The warm chamber of our plate reader has a foil heater stuck on its metal deck. I want a cover on the heater that keeps the warmth in. Datum: the heater's front left corner, on its upper face; x right, y rear, in mm.

The heater measures 272×348. Several things stand up through it:
- a head mount at x 12–156, y 38–166, corner radius 8, which users lift out
- a thermostat and the heater's leads, within x 178–240, y 180–256
- a probe 8 across at (189, 102)
- board standoffs 6.4 across at (154, 225) and (154, 325).

A circuit board covers x −11 to 159, y 220–330, its underside 9.5 up, with soldered leads below it. The deck is kept at 37 °C in a 20 °C room, and the heater itself may reach 55 °C. Cables get taped on top. Volume is 200 a year.

Foam sheet suits this: it insulates, lies flat on the heater and can be die-cut with all its openings in one stroke. The sheet has the heater's outline, 272 × 348 mm, and about 0.07 m² remains after the openings.

The thickness is 6 mm. Bare, with 0.1 m²K/W for still air, this area would lose 0.07 × 17 / 0.1 = 12 W. Foam of 0.04 W/mK adds 0.006 / 0.04 = 0.15 m²K/W, which brings the loss down to about 5 W. Under the circuit board 3.5 mm stays free for the soldered leads.

The opening for the head mount is 146 × 130 mm, 1 mm clear all round, so the mount lifts out without dragging the foam. The thermostat and the leads share one window of 62 × 76 mm, where they can be reached without peeling anything off. The probe and the two standoffs have 14 mm holes.

CAD program (build123d, mm):

```python
"""Deck insulation. The heater's front left corner is at x = -94, y = -180, and its upper face at z = 0."""

from build123d import *

PROBE_AT = (95, -78)
FOAM_T = 6
DECK_BLANKET = ((-94, 178), (-180, 168))
DECK_BAY = ((84, 146), (0, 76))
BOARD_AT = (-20, 95)
BOARD_HOLES = [(x, y) for x in (-80, 80) for y in (-50, 50)]
HEAD_AT = (25, -78)
ACCESS_X = (-95, 25)
ACCESS_Y = (-52, 52)
ACCESS_R = 12
MOUNT_RIM = 12
CUT = Mode.SUBTRACT


def patch(x, y, radius, mode=Mode.ADD):
    with Locations((sum(x) / 2, sum(y) / 2)):
        RectangleRounded(x[1] - x[0], y[1] - y[0], radius, mode=mode)


def access(grow=0):
    """The deck's opening under the head mount, drawn about HEAD_AT and widened by grow on every side."""
    with BuildSketch() as opening:
        patch((ACCESS_X[0] - grow, ACCESS_X[1] + grow), (ACCESS_Y[0] - grow, ACCESS_Y[1] + grow), ACCESS_R + grow if grow < MOUNT_RIM else 8)
    return opening.sketch


thickness = FOAM_T

with BuildPart() as sheet:
    with BuildSketch():
        patch(*DECK_BLANKET, 5)
        patch(*DECK_BAY, 5, CUT)
        add(Pos(HEAD_AT) * access(MOUNT_RIM + 1), mode=CUT)
        with Locations(PROBE_AT, *[(BOARD_AT[0] + x, BOARD_AT[1] + y) for x, y in BOARD_HOLES[2:]]):
            Circle(7, mode=CUT)
    extrude(amount=thickness)

result = sheet.part
```
